When a 400 A, 400 V switch opens, an arc follows the moving contact. A stack of four identical splitter plates at each fixed contact has to draw it in and divide it. Distances count from the rotor's axis, along the middle of the stack.

- The two housing halves hold each plate in facing slots, 1.36 mm wide. The slots run from 25.9 to 49.1 mm, and their floors are 36 mm apart.
- The plates stand at a pitch of 3.7 mm, with gas passing between them.
- The moving contact swings through the stack. With its springs it is 14.6 mm across, and its tips reach 38 mm. It must never touch a plate.
- The arc starts at those tips and should move outward, away from them.
- The plates are held by the slots alone, once the housing is shut.
- Quantity: 32,000 a year.

An arc is drawn toward steel, because its magnetic field passes more easily there than through air. That decides the material, and the number decides the process: blanks of 1.2 mm DC01 strip, zinc plated against rust.

The outside is 35.8 × 23 mm and fills the housing's slots with 0.1 mm of play at each edge. At the 3.7 mm pitch, 2.5 mm stay open between plates for the gas.

The notch does the work. It is 17 mm wide, so the moving contact passes with 1.2 mm on either side. Its two legs, 9.4 mm wide, flank the contact's way from 26 mm outward. From 39 mm, just beyond the tips, the notch narrows to a root at 42 mm. The steel closes round the arc there and pulls it off the tips and into the plates. Behind the root 7 mm of steel joins the legs.

Rounded corners keep the plate from catching as it is slid into the slots.

The model, in build123d:

```python
"""Arc plate. A splitter. The blades pass through its notch, and its legs flank the whole gap and draw the arc to the root"""

from build123d import *

POLE_W = 44
POLE_WALL = 3
ARC_R = (26, 49)
ARC_NOTCH = (8.5, 39, 42)
ARC_T = 1.2


def outline(points):
    """A face through corners (x, y) or (x, y, radius)."""
    with BuildSketch(mode=Mode.PRIVATE) as face:
        corners = [p[:2] for p in points]
        clockwise = sum(a[0] * b[1] - a[1] * b[0] for a, b in zip(corners, corners[1:] + corners[:1])) < 0
        Polygon(corners[::-1] if clockwise else corners, align=None)
        for x, y, r in (p for p in points if len(p) > 2):
            fillet(face.vertices().sort_by_distance((x, y, 0))[0], r)
    return face.sketch


def both_sides(half):
    """Corners right of the y axis, and their mirror images."""
    return half + [(-p[0], *p[1:]) for p in reversed(half)]


w, (notch, shoulder, root) = POLE_W / 2 - POLE_WALL - 1.1, ARC_NOTCH
with BuildPart() as plate:
    extrude(outline(both_sides([(1, root, 2), (notch, shoulder, 1), (notch, ARC_R[0], 1), (w, ARC_R[0], 0.6), (w, ARC_R[1], 0.6)])), ARC_T / 2, both=True)

result = plate.part
```
